Inside a five-outlet mains strip, one insulator holds all contacts. Sizes in mm: x from the first socket's centre, z from the strip's underside. Sockets repeat every 43.5.

1. Clips, 7.3 x 5: live x -9.5, neutral x 9.5, both y 0, seat z 4.4; earth x 0, y 5, seat z 8.3. Tails reach 8.4 sideways.
2. Buses, 4.6 x 0.9: live y -7.3 and neutral y 7.3, z 3.5, under the tails; earth y 11.3, z 8.9, on the tails.
3. Socket faces: underside z 26.8. Their loops, inside at y ±15.6, have windows 10.6 long, z 29.7 to 33.3. Fingers span 7.6 over each clip.
4. Earthed metal floor: z 1.4.
5. A tray (floor z 2.9, from x 204) has a 5 diameter boss at x 209.75, under a board at z 8. It locates this part.
6. 230 V, 125 °C ball test, plugs pushed with 100 N.
7. Longest moulding 260; 10,000 a year.

One five-way moulding keeps the sockets in line and is 236 mm long, inside the press limit. PBT-GF30 V0 grows much like the metal body and doesn't swell. The gate lies at the end away from the tray, so the fibres run lengthwise.

The live and neutral lanes have an unbroken 1.5 mm floor between copper and metal. Earth has a shelf at z 8.3, so its tails cross 3.9 mm above the neutral bus.

Pockets, 8.4 mm long at the mouth, leave the clips' leaves room to open and stop them from being overbent. A keel hangs 0.2 mm above the metal floor and settles on it when a plug is pushed.

The barbs reach y 16.3, about 0.7 mm into the loops. They stand on top of the side walls with their undersides on the parting plane, so a two-plate mould needs no slides.

At the tray end a 2 mm rib parts the leads. It ends in an eye round the boss, which the board keeps down.

The model, in CadQuery:

```python
"""Contact carrier. Here x starts at its end away from the tray, 21.75 before the first socket's centre; z is the brief's."""

import math

import cadquery as cq

SIZE = 44                                   # width and height, within 1U of IEC 60297
FAR_PLATE, FAR_TONGUE = 3.5, 16
SOCKET, SOCKETS = 43.5, 5
ROW_START = FAR_PLATE + FAR_TONGUE
ROW_END = ROW_START + SOCKETS * SOCKET
SOCKET_X = [ROW_START + (i + 0.5) * SOCKET for i in range(SOCKETS)]
DRAFT = 0.5
LEAN = math.tan(math.radians(DRAFT))
SKIN = 2
WALL = 1.4
RECESS_DEPTH = 15.5
PIN_X, EARTH_Y = 19 / 2, 5
CUP_WALL = 1.7
RECESS_Z = SIZE - RECESS_DEPTH
CUP_Z = RECESS_Z - CUP_WALL
BARB_Z, BARB_H, BARB_L, BARB_Y = 30, 3, 10, 16.3    # snap between carrier and face
CLIP_W = 5
BUS_T = 0.91
BUS_W = 4.6
BUS_Y, EARTH_BUS_Y = 7.3, 11.3
FLOOR = 1.5
LANE_Z = 3.5                                # the live and neutral buses lie on the floor, under their clips' tails
SEAT_Z = LANE_Z + BUS_T                     # live and neutral grip 11.5 under the recess, past a pin's 10 mm sleeve
EARTH_Z = 8.3                               # the earth clip stands higher, makes first, and crosses 3.9 above the neutral bus
CARRIER_Z = LANE_Z - FLOOR
KEEL_W, KEEL_Z = 2.4, WALL + 0.2            # under a plug's push the keel settles on the profile's floor
LANE_IN, LANE_OUT = BUS_Y - BUS_W / 2 - 0.4, BUS_Y + BUS_W / 2 + 0.3
SIDE_Y, SIDE_WALL = EARTH_BUS_Y + BUS_W / 2 + 0.3, 1.3
POCKET_L, POCKET_Y = 8.4, 3.2
CARRIER_END = ROW_END + 8
BOARD_L = 144
BOARD_X, BOARD_Z = CARRIER_END + 1 + BOARD_L / 2, 8
OUTLET_X = -67
BOSS_D = 5
TRAY_FLOOR = WALL + FLOOR


def mirrored(half):
    """A closed outline from its +y half."""
    return half + [(-y, z) for y, z in reversed(half)]


def carrier_outside():
    """The +y half of the carrier's outer line, from the keel to the top of its side wall."""
    riser, shelf, side = LANE_OUT + FLOOR, EARTH_Z - FLOOR, SIDE_Y + SIDE_WALL
    return [(KEEL_W / 2, KEEL_Z), (KEEL_W / 2, CARRIER_Z), (riser, CARRIER_Z), (riser + (shelf - CARRIER_Z) * LEAN, shelf),
            (side, shelf), (side + (BARB_Z - shelf) * LEAN, BARB_Z)]


def drafted_blocks(points, size_x, size_y, z, height):
    """Drafted blocks with rounded corners, one at each point, from z up or down."""
    outline = cq.Sketch().rect(size_x, size_y).vertices().fillet(0.5)
    return (cq.Workplane("XY", origin=(0, 0, z)).pushPoints(points)
            .placeSketch(outline).extrude(height, taper=DRAFT))


top_y, length = carrier_outside()[-1][0] - SIDE_WALL, CARRIER_END - ROW_START
sockets = [(x - ROW_START, 0) for x in SOCKET_X]
block_l, eye_x = 2 * (PIN_X + FLOOR) + POCKET_L + 0.4, BOARD_X + OUTLET_X - ROW_START

# low lanes for live and neutral, a shelf for earth
carrier = (
    cq.Workplane("YZ")
    .polyline(mirrored(carrier_outside() + [(top_y, BARB_Z), (SIDE_Y, EARTH_Z),
              (LANE_OUT + (EARTH_Z - LANE_Z) * LEAN, EARTH_Z), (LANE_OUT, LANE_Z)]))
    .close()
    .extrude(length)
    .edges("|X")
    .filter(lambda e: round(e.Center().z, 2) in (LANE_Z, EARTH_Z))
    .fillet(0.3)
)
drafted_ends = (
    cq.Workplane("XY", origin=(0, 0, KEEL_Z))
    .center(length / 2, 0)
    .rect(length, SIZE)
    .extrude(BARB_Z, taper=DRAFT)
)
carrier = carrier.intersect(drafted_ends)

# a block of pockets under each socket
carrier = carrier.union(drafted_blocks(sockets, block_l, 2 * LANE_IN, LANE_Z, CUP_Z - LANE_Z))

# pockets open toward their lanes, and a core between them
pockets = [(x + side * PIN_X, side * POCKET_Y / 2) for x, _ in sockets for side in (-1, 1)]
cores = [(x, 2 - POCKET_Y) for x, _ in sockets]
carrier = carrier.cut(drafted_blocks(pockets, POCKET_L, 3 * POCKET_Y, CUP_Z, SEAT_Z - CUP_Z))
carrier = carrier.cut(drafted_blocks(cores, 2 * (PIN_X - FLOOR) - POCKET_L, 4, CUP_Z, SEAT_Z - CUP_Z))

# earth pockets
earths = [(x, EARTH_Y) for x, _ in sockets]
carrier = carrier.cut(drafted_blocks(earths, POCKET_L, CLIP_W + 1, CUP_Z, EARTH_Z - CUP_Z))

# barbs
barb = [(top_y, BARB_Z), (BARB_Y, BARB_Z), (BARB_Y, BARB_Z + 0.6), (top_y + 1, BARB_Z + BARB_H),
        (top_y + 0.1, BARB_Z + BARB_H)]
barbs = (
    cq.Workplane("YZ")
    .polyline(barb).close()
    .polyline([(-y, z) for y, z in barb]).close()
    .extrude(BARB_L / 2, both=True)
)
for x, _ in sockets:
    carrier = carrier.union(barbs.translate((x, 0, 0)))

# a rib parts the leads; its eye lies round the tray's boss, under the board
eye_r = BOSS_D / 2 + FLOOR + 0.2
rib_start = sockets[-1][0] + block_l / 2 - 0.5
rib_end = eye_x - math.sqrt(eye_r ** 2 - (SKIN / 2) ** 2)
rib = (
    cq.Workplane("XY", origin=(0, 0, TRAY_FLOOR))
    .moveTo(rib_start, -SKIN / 2)
    .lineTo(rib_end, -SKIN / 2)
    .threePointArc((eye_x + eye_r, 0), (rib_end, SKIN / 2))
    .lineTo(rib_start, SKIN / 2)
    .close()
    .extrude(BOARD_Z - 0.2 - TRAY_FLOOR, taper=DRAFT)
)
eye = (
    cq.Workplane("XY", origin=(eye_x, 0, BOARD_Z))
    .circle(BOSS_D / 2 + 0.2)
    .extrude(TRAY_FLOOR - BOARD_Z, taper=DRAFT)
)
carrier = carrier.union(rib).cut(eye)

result = carrier
```
